The rotor of a vacuum centrifuge runs on a fixed post in the middle of the bowl. We need that post, 2,000 a year.

Datum: the floor's inner face on the axis, z = 0, up positive, mm. The floor is 2.5 thick with a 6.2 hole on the axis, reachable from below; it must stay sealed against 20 mbar inside, with water and ethanol vapour.

A magnet hub carries the rotor and lifts off by hand. It holds a lip seal of 12 bore at z 6 to 11, a bearing of 8 bore at z 13 to 20, and one of 6 bore at z 25 to 31. The hub leaves a space 27 across and 5 high round the post's foot. It turns at 1,400 rpm; magnets pull it down with about 33 N, and a missing tube adds 7 N sideways at z = 33.

The post has to seal a hole in a vacuum floor and centre two bearings that slide off by hand. I turn it from stainless 316, with the post and both bearing seats in one chucking, so that they share an axis.

The foot is 24 mm across and 4 mm high, within the hub's space. A recess in its underside, 14.2 mm wide and 1.6 mm deep, takes a 2 mm O-ring and squeezes it by 20%. An M6 screw from below pulls the foot down. Its thread is blind, so air cannot pass along it.

The seal runs on a diameter of 12 mm, with a taper above to lead the lip on. The seats are 7.99 and 5.99 mm, a sliding fit. The lower bearing stands on a shoulder 10.8 mm across, which touches only its inner ring and carries the magnets' pull. The upper seat's step stops 0.2 mm short of its bearing.

The model, in FreeCAD:

```python
"""Pivot."""

import FreeCAD as App
import Part
from FreeCAD import Vector

pivot_shape = [(12, 0), (12, 4), (6, 4), (6, 11.5), (5.4, 13), (3.995, 13), (3.995, 24.3), (3.6, 24.8), (2.995, 24.8), (2.995, 30), (2.5, 31)]
UP = Vector(0, 0, 1)


def turned(shape):
    """A solid of revolution about z through the (radius, z) points."""
    points = [(0, shape[0][1]), *shape, (0, shape[-1][1]), (0, shape[0][1])]
    profile = Part.Face(Part.makePolygon([Vector(r, 0, z) for r, z in points]))
    return profile.revolve(Vector(0, 0, 0), UP, 360)


def rod(at, way, d, length):
    return Part.makeCylinder(d / 2, length, at, way)


def drilled(at, way, d, depth):
    """A blind hole with a drill's point."""
    return rod(at, way, d, depth).fuse(Part.makeCone(d / 2, 0, 0.3 * d, at + way * depth, way))


p = turned(pivot_shape)
for tool in [rod(Vector(0, 0, 0), UP, 14.2, 1.6), drilled(Vector(0, 0, 0), UP, 5, 11.5), rod(Vector(0, 0, 0), UP, 6, 9.5)]:
    p = p.cut(tool)

result = p.removeSplitter()
Part.show(result)
```
